Two AA cells sit behind a 1.3 mm plastic wall, and a switch works in front of it. This part carries current through the wall from one cell end to the switch's sliding contact. The same part must serve a plus button and a flat minus end.

Datum: the wall's front face. The wall has a plain 4.1 mm hole. The cell's end stands 1.8 mm behind the datum and is pushed forward by a spring with about 5 N. Cells are pressed in from above, so their ends slide across this part. In front, the sliding contact runs in a plane 0.4 mm before the datum, and a fixed rib there, 1.1 mm wide and 0.45 mm off the hole's centre, keeps the part from coming out.

It sees 2.1 A at most, in dry rooms. Make it cheap: 100,000 go out every year.

A headed stud needs no fastening of its own: the cell pushes it forward, the rib stops it, and the head keeps it from falling back into the cell bay.

The head is 4.8 mm in diameter and exactly 0.4 mm thick, so its face lies in the sliding contact's plane. Its front edge has a 0.1 mm chamfer. The 4 mm shank is loose in the 4.1 mm hole and drops in by hand.

The cell end is a shallow cone down to a 1.6 mm tip, 2.2 mm from the front face. The cone starts 0.1 mm inside the wall, so a cell sliding down meets a slope and no step. The small flat tip touches either a button or a flat end.

Brass C260 conducts well and upsets without cracking. One blow on a slug of wire makes the whole shape with almost no scrap, and nickel plating keeps the contact faces from tarnishing.

The part in build123d (millimetres):

```python
"""Switch pole. A contact stud through the holder's wall. Origin on the wipers' face, z toward the cell."""

from build123d import *

CELL_X = 8.8
HOLDER_FROM = 7
HOLDER_WALL = 1.3
BAY_START = HOLDER_FROM + HOLDER_WALL
POLE_D = 4
POLE_HEAD_D = 4.8
POLE_TIP_D = 1.6
CONTACT_T = 0.4
CONTACT_X = HOLDER_FROM - CONTACT_T


def pole_profile():
    """Half section of a pole: the wipers run on its head, and its cone, which starts inside the wall, leads the cell in."""
    cone, tip = BAY_START - 0.1 - CONTACT_X, CELL_X - CONTACT_X
    return [(0, 0), (POLE_HEAD_D / 2 - 0.1, 0), (POLE_HEAD_D / 2, 0.1), (POLE_HEAD_D / 2, CONTACT_T), (POLE_D / 2, CONTACT_T), (POLE_D / 2, cone), (POLE_TIP_D / 2, tip), (0, tip)]


with BuildPart() as pole:
    with BuildSketch(Plane.XZ):
        Polygon(*pole_profile(), align=None)
    revolve(axis=Axis.Z)

result = pole.part
```
